Under the fixed seat of an adjustable bed, four short beams hold up the seat board and carry the hinges of the rising head sections, which makes 80,000 a year. Taking the hinge axis as datum, the hinge bracket's back lies at 24 mm and is 30.4 mm wide and 26 mm high, with side edges rounded to 6 mm, two 40 mm wide cross tubes lie centred at 72 and 222 mm with their tops 15 mm below the axis, the board's underside is 15 mm above it with M6 screws at 60 and 280 mm, and the bed's joint line is at 316 mm. Side tubes 20 mm wide butt against the outer two beams at 72 and 260 mm, and a person sitting down beside the hinge can put 1,230 N on one hinge pin.

The board and the cross tubes are 30 mm apart, so a 30 mm high tube fills the space and can be welded straight onto the cross tubes. I take 20 x 30 x 1.5 in S355. Its 20 mm width leaves 5 mm of the hinge bracket's back on each side, where a fillet weld fits although the rounded edge curves away from the tube. Above and below, the tube stands 2 mm past the back, so there the weld joins the tube's end to the bracket's edges across a 0.5 mm gap.

The hinge pin overhangs the first cross tube's edge by 52 mm: 1,230 x 52 = 64,000 N·mm. Through the screw hole just beyond that edge the section, with its rounded corners, keeps about 770 mm³, so the stress is 83 MPa.

The tube runs from 24 to 312 mm, which leaves 4 mm before the joint line for an end plug. Two 9 mm holes, in the top wall only, take M6 rivet nuts, because a 1.5 mm wall is too thin to tap. Both ends are square saw cuts, and the holes are drilled in a jig before welding.

The model, in FreeCAD:

```python
"""Back bearer."""

import FreeCAD as App
import Part
from FreeCAD import Vector

SEAM_X = 14
DECK_TUBE = (20, 30, 1.5)
CLEVIS_PIN = 24
HEAD_X = -302
SEAM_GAP = 4
BACK_SEAT_L = SEAM_X - HEAD_X
BACK_SEAT_SCREWS = (60, 280)
NUT6_D = 9

width, height, wall = DECK_TUBE
start, end = CLEVIS_PIN, BACK_SEAT_L - SEAM_GAP


def rounded_bar(w, h, radius):
    """Bar along X from start to end, its long edges rounded."""
    bar = Part.makeBox(end - start, w, h, Vector(start, -w / 2, -h / 2))
    long_edges = [e for e in bar.Edges if e.BoundBox.XLength > 1]
    return bar.makeFillet(radius, long_edges)


bore = rounded_bar(width - 2 * wall, height - 2 * wall, wall)
nut_holes = [
    Part.makeCylinder(NUT6_D / 2, height, Vector(x, 0, 0))
    for x in BACK_SEAT_SCREWS
]

result = rounded_bar(width, height, 2 * wall).cut(bore)
for hole in nut_holes:
    result = result.cut(hole)

Part.show(result)
```
